Leaks of water, methanol, acetonitrile or ethanol from a detector's flow cell must leave the case before they reach the electrics, and this part catches them and leads them out; 1,000 are needed a year. In mm from the case front (x), middle (y, left positive) and bench (z), it lies on a steel floor at z 11.2 and is pushed in from the front through a slot in a wall at x 47, open from y −102 to 2 and up to z 21.2, to sit under a 6 mm drain tube that ends at (62,−12), z 23.2. The liquid has to leave on the right, ahead of that wall, through a window from x 26.5 to 47 and z 10.8 to 33 in a plastic side wall whose outer face is at y −120, and drop before the case's side at y −130; the only load is the liquid. The plastic part is pushed on from the front after the tray, and its window is open at the rear.

Polypropylene withstands all four liquids, and moulding makes tray and spout in one piece with no joint to leak. Walls and floor are 1.5 mm, enough for a part that lies on steel and carries only liquid.

The tray is 102 mm wide and 9 mm high, which leaves 1 mm at each side and above in the slot. It reaches from x 20 to 130, so the drain tube ends well inside it, 3 mm above the rim.

The spout leaves the right side between x 29 and 41. That is ahead of the steel wall, so tray and spout go in together from the front. Its channel is 9 mm wide at the top and its floor is level with the tray's, so liquid runs out instead of collecting behind a lip. It ends at y −126, 6 mm past the plastic wall, in a drip lip that is 1.5 mm thick at its root and turned down to z 8.2. A plain spout that ended at y −122 would be too short for drops to fall clear of the wall. The draft would set its lower edge back to y −121.5 and the play in the slot could bring it to −120.5, 0.5 mm from the wall, while a hanging drop of water is some 4 mm across; liquid could then creep back under the spout, which lies only 0.4 mm above the window's lower edge. The lip's edge lies between y −125.4 and −124.2, so with 1 mm of play either way such a drop still hangs at least 1.8 mm clear of the wall and 2.2 mm inside the case's side. The lip reaches below the window, but stands outside the wall, so the plastic part still goes on from the front.

The sides have 1° of draft and the spout 3°.

The model, in build123d:

```python
"""Drip tray."""

from build123d import *

X, Y, Z = Vector(1, 0, 0), Vector(0, 1, 0), Vector(0, 0, 1)
CUT = Mode.SUBTRACT
FOOT_H = 10
FRAME_T = 1.2
DECK = FOOT_H + FRAME_T
TRAY_X, TRAY_Y, TRAY_H, TRAY_T = (20, 130), (-101, 1), 9, 1.5
SPOUT_X, SPOUT_END = (29, 41), -126
LIP_BACK, LIP_Z = -124.2, 8.2  # lower edge of the drip lip: y of its inner side, and height
DRAFT = 0.6
SHUT = 3


def at(point, z=Z, x=None):
    """The place at a point, with its z axis along z."""
    return Location(Plane(point, x_dir=x, z_dir=z))


def block(xs, ys, zs, mode=Mode.ADD):
    with Locations([tuple(sum(span) / 2 for span in (xs, ys, zs))]):
        Box(*(abs(b - a) for a, b in (xs, ys, zs)), mode=mode)


def drafted(xs, ys, zs, axis=0, r=0, mode=Mode.ADD, draft=DRAFT):
    """A block that has its size at the first limit on the axis, and narrows by the draft toward the second."""
    spans = [xs, ys, zs]
    (start, end), u, v = spans[axis], spans[(axis + 1) % 3], spans[(axis + 2) % 3]
    way, across = (X, Y, Z)[axis], (X, Y, Z)[(axis + 1) % 3]
    middle = way * start + across * sum(u) / 2 + way.cross(across) * sum(v) / 2
    with BuildPart(mode=Mode.PRIVATE) as prism:
        with BuildSketch():
            Rectangle(abs(u[1] - u[0]), abs(v[1] - v[0]))
        extrude(amount=abs(end - start), taper=draft)
        if r:
            fillet(prism.edges().group_by(Axis.Z)[1], r)
    add(at(middle, way * (end - start), across) * prism.part, mode=mode)


def tray_rim():
    (x0, x1), (y0, y1), nose = TRAY_X, TRAY_Y, 20
    with BuildSketch() as rim:
        Polygon((x0, y0), (x1, y0), (x1, y1), (x0 + nose, y1), (x0, y1 - nose), align=None)
        fillet(rim.vertices(), 3)
    return rim.sketch


def tray_spout():
    drafted(SPOUT_X, (SPOUT_END, TRAY_Y[0] + TRAY_T), (DECK + TRAY_H, LIP_Z), 2, draft=SHUT)
    drafted((SPOUT_X[0] - 1, SPOUT_X[1] + 1), (LIP_BACK, TRAY_Y[0] + 3), (LIP_Z, DECK), 2, mode=CUT, draft=SHUT)  # leaves the drip lip


rim, y0 = Pos(0, 0, DECK + TRAY_H) * tray_rim(), TRAY_Y[0]
inside = offset(rim, -TRAY_T)
with BuildPart() as part:
    tray_spout()
    block(SPOUT_X, (SPOUT_END, y0 + TRAY_T), (DECK + TRAY_H - 2, DECK + TRAY_H), CUT)
    extrude(rim, -TRAY_H, taper=1)
    extrude(inside, TRAY_T - TRAY_H, taper=1, mode=CUT)
    drafted((SPOUT_X[0] + TRAY_T, SPOUT_X[1] - TRAY_T), (SPOUT_END - 1, y0 + 3), (DECK + TRAY_H, DECK + TRAY_T), 2, mode=CUT, draft=SHUT)

result = part.part
```
